The screen of our robot needs a matt black surround that frames the picture and holds the touch glass in place. Datum: the glass's centre, z rearward from the surround's front, mm.

- Face panel: a recess 245.6 x 181.6 with 10.3 corner radius, 2.5 deep. Behind it is an opening of 237 x 172, with round pockets of 3.4 radius at (±38, ±87).
- Picture: 197 x 148, centred at y = 2.5.
- Glass 216 x 166 x 1.5, its front at z = 3.85, on 2 mm foam; the display behind it is 210 x 164 x 5.5, with a second 2 mm foam between it and the carrier.
- A metal carrier closes the stack at z = 12.2. Its 3.6 mm holes for 2.9 mm tapping screws are at (±114.75, ±60) and (±38, ±87).

Users press the glass with 10 N. No screw may show from the front. Quantity: 1,000 a year, for indoor use.

With no screws allowed in front, the fixing has to come from behind, so frame and bosses are moulded in one piece with the surround. It is ABS, injection moulded in a textured cavity, which gives the matt front without paint.

The plate is 245 x 181 x 2.5 mm and sits in its recess with 0.3 mm all round. The window, 201 x 152 mm, leaves 2 mm round the picture. That makes the upper bar only 12 mm wide and easy to bow against the foam.

Two things stiffen the long bars. A frame behind them, 7 mm high with a 1.7 mm wall, also locates the glass with 0.8 mm of play. And four of the eight screw bosses stand on these bars.

The bosses are 5.8 mm across and end at z = 12.2, on the carrier. So the screws pull plastic against metal, and the boss height, not the screw torque, sets the foam's squeeze.

The model, in build123d:

```python
"""Bezel."""

import math
from build123d import *

DRAFT, PIN_DRAFT, SEAT_DRAFT = 1, 0.6, 3  # degrees; of the frame and bosses, of the core pins, and of the plate's outer and window edges
UP = (Align.CENTER, Align.CENTER, Align.MIN)
BEZEL, BEZEL_R, BEZEL_T = (245, 181), 10, 2.5
WINDOW, WINDOW_Y = (201, 152), 2.5
GLASS_T = 1.5
LCD_T = 5.5
GASKET_GAP = 1.35
GLASS_Z = BEZEL_T + GASKET_GAP
LCD_BACK = GLASS_Z + GLASS_T + LCD_T
CARRIER_Z = LCD_BACK + GASKET_GAP
FRAME = (217.6, 167.6)
FRAME_WALL = 1.7
FRAME_H = 7
BEZEL_SCREWS = (229.5, 120)
BAR_SCREWS = (76, 174)
BEZEL_BOSS = 5.8
PILOT = {2.2: 1.7, 2.9: 2.3}


def grid(size, y=0):
    return [(i * size[0] / 2, y + j * size[1] / 2) for i in (1, -1) for j in (1, -1)]


BEZEL_SCREW_SPOTS = grid(BEZEL_SCREWS) + grid(BAR_SCREWS)


def slope(degrees):
    return math.tan(math.radians(degrees))


def boss(d, base, top, hole=0, floor=None):
    """A drafted boss along z, d across at its top, cored down to floor."""
    with BuildPart() as post:
        with Locations((0, 0, base)):
            Cone(d / 2 + (top - base) * slope(DRAFT), d / 2, top - base, align=UP)
        if hole:
            with Locations((0, 0, floor)):
                Cone(hole / 2 - (top - floor) * slope(PIN_DRAFT), hole / 2, top - floor, align=UP, mode=Mode.SUBTRACT)
    return post.part


with BuildPart() as bezel:
    with BuildSketch():
        RectangleRounded(*BEZEL, BEZEL_R)
    extrude(amount=BEZEL_T, taper=SEAT_DRAFT)
    with BuildSketch():
        with Locations((0, WINDOW_Y)):
            RectangleRounded(*WINDOW, 1)
    extrude(amount=BEZEL_T, taper=-SEAT_DRAFT, mode=Mode.SUBTRACT)
    chamfer(bezel.faces().sort_by(Axis.Z)[0].edges(), 0.5)
    with BuildSketch(Plane.XY.offset(BEZEL_T)):  # the frame that locates the glass and stiffens the bars
        RectangleRounded(FRAME[0] + 2 * FRAME_WALL, FRAME[1] + 2 * FRAME_WALL, 1 + FRAME_WALL)
    extrude(amount=FRAME_H, taper=DRAFT)
    with BuildSketch(Plane.XY.offset(BEZEL_T)):
        RectangleRounded(*FRAME, 1)
    extrude(amount=FRAME_H, taper=-DRAFT, mode=Mode.SUBTRACT)
    with Locations(BEZEL_SCREW_SPOTS):
        add(boss(BEZEL_BOSS, BEZEL_T, CARRIER_Z, PILOT[2.9], BEZEL_T))

result = bezel.part
```
